Two cables, each 3.8 mm thick, run down the arm of a wearable controller. They arch freely over the shoulder above. Below, one swings free past the elbow, and the other to a socket just above it. If either creeps, one loop grows and the other pulls tight, so something has to hold both cables at one point of the upper arm.

Requirements:
- It sits on a plain aluminium tube of 20 mm outside diameter and may neither slide nor turn.
- The cables run parallel to the tube, side by side.
- They arrive with their plugs already on, so they can't be threaded through.
- Either cable can be changed alone on site, with hand tools at most.
- It holds the cables by the jacket, without harming it, while the arm swings all day.
- 40 a year.

Cables with plugs on must go in from the side, so each gets a bore that opens outward through a 3.2 mm mouth. The 3.8 mm cable squeezes through and stays. Lead-ins at 20° widen the mouth to 4.3 mm at the face, where a thumb can start it.

The bores match the cable, which alone would let it slip. A narrow rib in the middle closes them to 3.4 mm and bites into the jacket.

The swinging cables bend over the ends of the bores, where square edges could chafe them. Both ends of each bore therefore have a 0.5 mm radius, which still leaves 0.8 mm between the bores.

On the tube sits a ring with a 2.5 mm wall and a 1 mm slit. A 2.2 mm tapping screw beside the slit pulls it shut; it passes a clear hole in one lug and cuts its thread in the other.

PA12 is tough enough for jaws that spring open. Powder printing also forms the screw's hole, which lies square to the bores and would need a slide in a mould, and 40 a year wouldn't pay for a mould anyway.

The model, in FreeCAD:

```python
"""Cable clip."""

import math
import FreeCAD as App
import Part
from FreeCAD import Vector

CLEAR = {2.2: 2.4, 3: 3.4, 4: 4.5}
PILOT, HEAD_ROOM = 1.75, 4.6  # for tapping screws ST2.2
CABLE_D = 3.8
CABLE_BITE = 0.4
TUBE_D = 20
CLIP_H = 8
CLIP_D = 25
CLIP_CABLES = [(13.2, -2.8), (13.2, 2.8)]


def lead_in(d, height, size=0.3):
    """Chamfers the mouth of a bore that opens upward."""
    return Part.makeCone(d / 2, d / 2 + size, size, Vector(0, 0, height - size))


def box(x0, x1, y0, y1, radius=0):
    block = Part.makeBox(x1 - x0, y1 - y0, CLIP_H, Vector(x0, y0, -top))
    if radius:
        block = block.makeFillet(radius, [e for e in block.Edges if e.BoundBox.ZLength > 1])
    return block


def cable_grip(d, start, end, rib, x, y):
    """A cable's bore, with a rib that bites into its jacket."""
    r, neck = d / 2, (d - CABLE_BITE) / 2
    return Part.makeCylinder(r, rib - 1 - start, Vector(x, y, start)).multiFuse([
        Part.makeCone(r, neck, 0.6, Vector(x, y, rib - 1)),
        Part.makeCylinder(neck, 0.8, Vector(x, y, rib - 0.4)),
        Part.makeCone(neck, r, 0.6, Vector(x, y, rib + 0.4)),
        Part.makeCylinder(r, end - rib - 1, Vector(x, y, rib + 1)),
    ])


def screw_bore(d, start, end):
    return Part.makeCylinder(d / 2, end - start, Vector(screw, start, 0), Vector(0, 1, 0))


CLIP_SCREW = (-14, 4)  # from the tube's axis; its seat beside the slit
CLIP_FACE = 16.5
CLIP_MOUTH, CLIP_LEAD, CLIP_SLOPE = 3.2, 1.5, 20  # each cable snaps in sideways over a lead-in, and a rib grips it
CLIP_ROUND = 0.5  # radius at both ends of a cable's bore, over which the cable swings

top, (screw, seat) = CLIP_H / 2, CLIP_SCREW
throat, flare = CLIP_MOUTH / 2, CLIP_LEAD * math.tan(math.radians(CLIP_SLOPE))

part = Part.makeCylinder(CLIP_D / 2, CLIP_H, Vector(0, 0, -top))
part = part.fuse(box(0, CLIP_FACE, -6.5, 6.5, 2))
part = part.fuse(box(screw - 3, 0, -seat - 2, seat, 1.5)).removeSplitter()
part = part.cut(Part.makeCylinder(TUBE_D / 2, CLIP_H, Vector(0, 0, -top)))
part = part.cut(lead_in(TUBE_D, top, size=0.5))

for x, y in CLIP_CABLES:
    part = part.cut(cable_grip(CABLE_D, -CLIP_H, CLIP_H, 0, x, y))
    rims = [e for e in part.Edges if isinstance(e.Curve, Part.Circle)
            and abs(e.Curve.Radius - CABLE_D / 2) < 0.01 and abs(abs(e.CenterOfMass.z) - top) < 0.01]
    part = part.makeFillet(CLIP_ROUND, rims)  # while they are whole circles, before the mouth opens them
    jaw = [(x, throat), (CLIP_FACE - CLIP_LEAD, throat), (CLIP_FACE, throat + flare)]
    corners = [Vector(u, y - v, -top) for u, v in jaw] + [Vector(u, y + v, -top) for u, v in reversed(jaw)]
    mouth = Part.Face(Part.makePolygon(corners + corners[:1]))
    part = part.cut(mouth.extrude(Vector(0, 0, CLIP_H)))

part = part.cut(box(-20, 0, 0.5, 1.5))
part = part.cut(screw_bore(CLEAR[2.2], 1, seat))
part = part.cut(screw_bore(HEAD_ROOM, seat, CLIP_D))
part = part.cut(screw_bore(PILOT, -seat - 2, 1))

result = part.removeSplitter()
Part.show(result)
```
